- Connects a track's toothed drive disc to its hydraulic motor. Two per machine, 120 a year.
- Datum: the motor shaft's shoulder, 40 mm in diameter.
- Shaft: 32 mm, parallel, 48 mm long beyond the shoulder, with a 10 × 8 × 45 round-ended key seated 5 mm deep.
- A nut clamps the hub to the shoulder through a washer 46 mm across.
- Disc: wear steel of 450 HB, 20 mm thick, bore 64.4 mm, mid-plane 17 mm from the shoulder, to be fixed permanently.
- Torque 640 N·m at a stall, in both directions. Track pull across the shaft up to 11 kN.
- Runs in sand and water.

The key decides the material. 640 N·m at 16 mm radius is 40 kN, on about 3 mm of key height and 35 mm of straight length: 380 MPa. Plain C45 would be at its yield, so the hub is 42CrMo4 bought tempered to 30 HRC. It is turned and then broached, with the keyway reaching 19.3 mm from the axis.

The 64 mm body slips into the disc, which rests against a 76 mm flange 7 mm thick. That flange sets the disc's mid-plane without a jig, and the disc is welded on. 42CrMo4 cracks beside a weld that is made cold, so the hub and the middle of the disc are first heated to 200 to 250 °C, welded with low-hydrogen filler and left to cool slowly under a blanket. Above 250 °C the disc would lose hardness. Over the keyway 12.7 mm of wall remains.

The hub is 50 mm long, 2 mm more than the shaft, so the nut always clamps the hub and never bottoms on the shaft. The outer end steps down to 52 mm, which still seats the whole washer and leaves 6.7 mm over the keyway.

The part in build123d (millimetres):

```python
"""Sprocket hub. Z = 0 is the disc's mid-plane; the motor shaft's shoulder is at Z = -17, and +Z points away from the motor."""

import math
from build123d import *

LEAD_IN = 0.8
SPROCKET_T = 20
HUB_D, HUB_FROM, HUB_TO = 64, -17, 33
MOTOR_SHAFT_D = 32
MOTOR_KEY_W = 10
MOTOR_KEY_TO = 19.3


def outline(points):
    """A closed outline through corners (x, y) or (x, y, radius)."""
    if sum(a[0] * b[1] - a[1] * b[0] for a, b in zip(points, points[1:] + points[:1])) < 0:
        points = points[::-1]
    with BuildSketch() as sketch:
        Polygon(*[p[:2] for p in points], align=None)
        for x, y, r in (p for p in points if len(p) > 2):
            fillet(sketch.vertices().sort_by_distance((x, y, 0))[0], r)
    return sketch.sketch


def stepped(start, outside, inside=(), lead=LEAD_IN):
    """The half section of a turned piece on Z: steps (diameter, end) from start, every outer corner chamfered."""
    def run(steps):
        ends = [start] + [z for _, z in steps]
        return [(d / 2, z) for (d, _), pair in zip(steps, zip(ends, ends[1:])) for z in pair]
    ring, points = run(outside) + run(inside or [(0, outside[-1][1])])[::-1], []
    for a, b, c in zip(ring[-1:] + ring, ring, ring[1:] + ring[:1]):
        u, v = Vector(*a) - Vector(*b), Vector(*c) - Vector(*b)
        least = min(u.length, v.length)
        size = least if least <= 0.5 else min(lead, 0.4 * least)
        sharp = not lead or b[0] == 0 or v.cross(u).Z < 0
        points += [b] if sharp else [tuple(Vector(*b) + w.normalized() * size)[:2] for w in (u, v)]
    return Plane.XZ * outline([p for p, q in zip(points, points[1:] + points[:1]) if math.dist(p, q) > 1e-6])


def keyed(d, w, to):
    """A bore with a keyway toward +X."""
    with BuildSketch() as sketch:
        Circle(d / 2)
        Rectangle(to, w, align=(Align.MIN, Align.CENTER))
    return sketch.sketch


with BuildPart() as part:
    revolve(stepped(HUB_FROM, [(HUB_D + 12, -SPROCKET_T / 2), (HUB_D, HUB_TO - 8), (HUB_D - 12, HUB_TO)], [(MOTOR_SHAFT_D, HUB_TO)]), Axis.Z)
    extrude(keyed(MOTOR_SHAFT_D - 1, MOTOR_KEY_W, MOTOR_KEY_TO), HUB_TO + 1, both=True, mode=Mode.SUBTRACT)

result = part.part
```
